Dust cap for shipping: it keeps dirt and fingers off a servomotor's power pins until the cable is plugged in. The fitter pulls it off by hand, often with gloves on, and throws it away or keeps it for the next move.

Measured back from the barrel's mouth, the thread is M23 × 1, 23 mm over its crests. It starts 0.4 mm in and runs for 11 mm. A fixed ring 24 mm across begins at 13.3. The barrel's axis lies 20.5 mm above the motor's top.

It should go on with one push, without screwing, and stay on through a lorry ride. It must not scratch or shave the thread. 3,000 a year.

Pushing over a thread without harming it asks for something soft and stretchy, so the cap is moulded in LDPE.

Most of the skirt clears the crests at 23.1 to 23.4 mm and only guides. The grip comes from a ring 3 mm long at the closed end, 22.6 across: 0.4 mm under the crests, which press into it. The mouth flares to 24 mm, so the cap finds the barrel by itself. The skirt is 11.7 mm deep and stops 1.6 mm short of the fixed ring, so the cap always seats on the barrel's end.

For gloved fingers the closed end has a rim of 29.5 mm, about 1.5 mm proud of the skirt, and it still clears the motor's top by more than 5 mm. The end wall is 1.3 mm. Outside, the skirt narrows from 26.4 mm under the rim to 25.4 at the mouth, so it draws cleanly from a mould parted under that rim.

CAD program (FreeCAD, mm):

```python
"""Connector cap. Open at z = 0; the barrel's mouth seats at z = 11.7, and the cap grips the first turns of the M23 thread behind it."""

import math

import FreeCAD as App
import Part
from FreeCAD import Vector

BARREL_THREAD = 23
DUST_CAP_L, DUST_CAP_D, DUST_CAP_TOP_D, DUST_CAP_RIM_D, DUST_CAP_WALL = 13, 25.4, 26.4, 29.5, 1.3
DUST_CAP_GRIP_D, DUST_CAP_GRIP_L = 22.6, 3  # the thread's crests bite into a ring inside


def section(points):
    """A half section to revolve about z, through (r, z), or (r, z, radius) at a rounded corner."""
    corners = [Vector(p[0], 0, p[1]) for p in points]
    path = []  # each corner's start, middle and end; a sharp corner has one point
    for i, p in enumerate(points):
        corner = corners[i]
        if len(p) == 2:
            path.append([corner])
            continue
        radius = p[2]
        back = (corners[i - 1] - corner).normalize()
        ahead = (corners[(i + 1) % len(corners)] - corner).normalize()
        half = back.getAngle(ahead) / 2
        inward = (back + ahead).normalize()
        length = radius / math.tan(half)
        path.append([corner + back * length,
                     corner + inward * (radius / math.sin(half) - radius),
                     corner + ahead * length])

    edges = []
    for i, corner in enumerate(path):
        edges.append(Part.LineSegment(path[i - 1][-1], corner[0]).toShape())
        if len(corner) == 3:
            edges.append(Part.Arc(*corner).toShape())
    return Part.Face(Part.Wire(edges))


floor, grip = DUST_CAP_L - DUST_CAP_WALL, DUST_CAP_GRIP_D / 2
cap = section([(0, floor), (grip, floor), (grip, floor - DUST_CAP_GRIP_L), (BARREL_THREAD / 2 + 0.05, floor - DUST_CAP_GRIP_L - 0.5),
               (BARREL_THREAD / 2 + 0.2, 0.3), (BARREL_THREAD / 2 + 0.5, 0), (DUST_CAP_D / 2, 0), (DUST_CAP_TOP_D / 2, floor, 0.6),
               (DUST_CAP_RIM_D / 2, floor), (DUST_CAP_RIM_D / 2 - 0.1, DUST_CAP_L, 0.5), (0, DUST_CAP_L)]).revolve(Vector(0, 0, 0), Vector(0, 0, 1), 360)

result = cap
Part.show(result)
```
